A 13 kg cover hangs below a robot's cast housing on six supports, and this is the longer kind, 600 a year. Taking the underside of the housing's 20 mm aluminium floor as zero, the cover's inner seat lies 228 mm below; the floor offers a tapped M10 through hole, and an M6 × 20 bolt comes up through the 8 mm seat and a 1 mm sealing washer. The support must not turn when that bolt is tightened or undone, and it stays dry inside the housing.

The load is small: a sixth of 13 kg is about 21 N, plus the squeeze of the seal. Length and square ends matter more, so I turn the post from 16 mm bar in 6061.

The body is 228 mm long. An M10 stud, 16 mm long, screws into the floor and stays within its 20 mm. A relief of 7.7 mm diameter under the shoulder lets the post seat flat instead of jamming on the thread's run-out.

The lower end has an M6 thread 15 mm deep. The bolt enters 20 − 8 − 1 = 11 mm, so it can't bottom. Two flats, 14 mm across and 12 long, are centred 35 mm above the lower end, where a spanner tightens the post into the floor before the cover goes on. Tightened well beyond the M6 bolt's torque, it stays put when that bolt is turned.

The part in OpenSCAD (millimetres):

```openscad
// Long post.

$fn = 96;

LOBE_SEAT_Z = -73;
SEAT_T = 8;
BASE_Z = 163;
POST_D = 16;
POST_STUD_L = 16;
POST_RELIEF = [7.7, 3];
POST_FLATS = 14;
POST_FLATS_L = 12;
POST_FLATS_AT = 35;
PITCH = 1;
TAP_DRILL = 5;
POST_THREAD = [6, 15];
STUD_D = 10;
eps = 0.01;

length = BASE_Z - LOBE_SEAT_Z - SEAT_T;

// Half of the post's section: x is the radius, y is the height.
module half_section() {
    polygon([
        [0, -length],
        [POST_D / 2 - 1, -length],
        [POST_D / 2, -length + 1],
        [POST_D / 2, -0.5],
        [POST_D / 2 - 0.5, 0],
        [POST_RELIEF[0] / 2, 0],
        [POST_RELIEF[0] / 2, POST_RELIEF[1]],
        [STUD_D / 2, POST_RELIEF[1]],
        [STUD_D / 2, POST_STUD_L - 1],
        [STUD_D / 2 - 1, POST_STUD_L],
        [0, POST_STUD_L]
    ]);
}

// A plain hole that goes up from z = 0.
module hole(d, depth) {
    translate([0, 0, -eps])
        cylinder(d = d, h = depth + eps);
}

// Blind thread, drilled three pitches deeper.
module tapped(size, depth) {
    hole(size, depth);
    hole(TAP_DRILL, depth + 3 * PITCH);
}

difference() {
    rotate_extrude()
        half_section();

    translate([0, 0, -length])
        tapped(POST_THREAD[0], POST_THREAD[1]);

    for (side = [-1, 1])
        translate([side * (POST_FLATS / 2 + 2), 0, POST_FLATS_AT - length])
            cube([4, POST_D, POST_FLATS_L], center = true);
}
```
